Under the hollow base of a floor-mounted robot, five cables lie in a slack loop that shifts as the waist turns, and something must carry them clear of the concrete. The base's sole has a round recess, 552 mm across and 6 mm deep, with eight M5 threads on a 524 mm circle in its floor; nothing may stand below the sole, and the part is fitted last, after the cables are laid. It carries only about 2 kg of cable, must have no edge that could chafe them, and is made 300 times a year.

The load is small and the depth is what counts: sheet and screw heads together have to stay within 6 mm.

I use a plain disc of mild steel, 2 mm thick and 548 mm across, which drops into the recess with 2 mm to spare all round. It lies against the recess's floor, and M5 button heads of 2.75 mm then end about 1.2 mm above the concrete.

With its own 3.7 kg and the cables, the disc sags by about 0.5 mm in the middle, well clear of the ground. Laser cutting gives the outline and the eight 5.5 mm holes in one go, with no bending or tapping. There is no opening inside the ring of screws, so the loop slides on an unbroken painted face and meets no edge.

The part in CadQuery (millimetres):

```python
"""Floor plate."""

import cadquery as cq

CLEARANCE = {3: 3.4, 4: 4.5, 5: 5.5, 6: 6.6, 8: 9, 10: 11, 12: 13.5}
PAN_D, PAN_THICK, PAN_CIRCLE = 548, 2, 524  # the floor plate that carries the slack loop, in a rebate of the sole


def make_floor_plate():
    return (
        cq.Workplane("XY")
        .circle(PAN_D / 2)
        .polarArray(PAN_CIRCLE / 2, 0, 360, 8)
        .circle(CLEARANCE[5] / 2)
        .extrude(PAN_THICK)
    )


result = make_floor_plate()
```
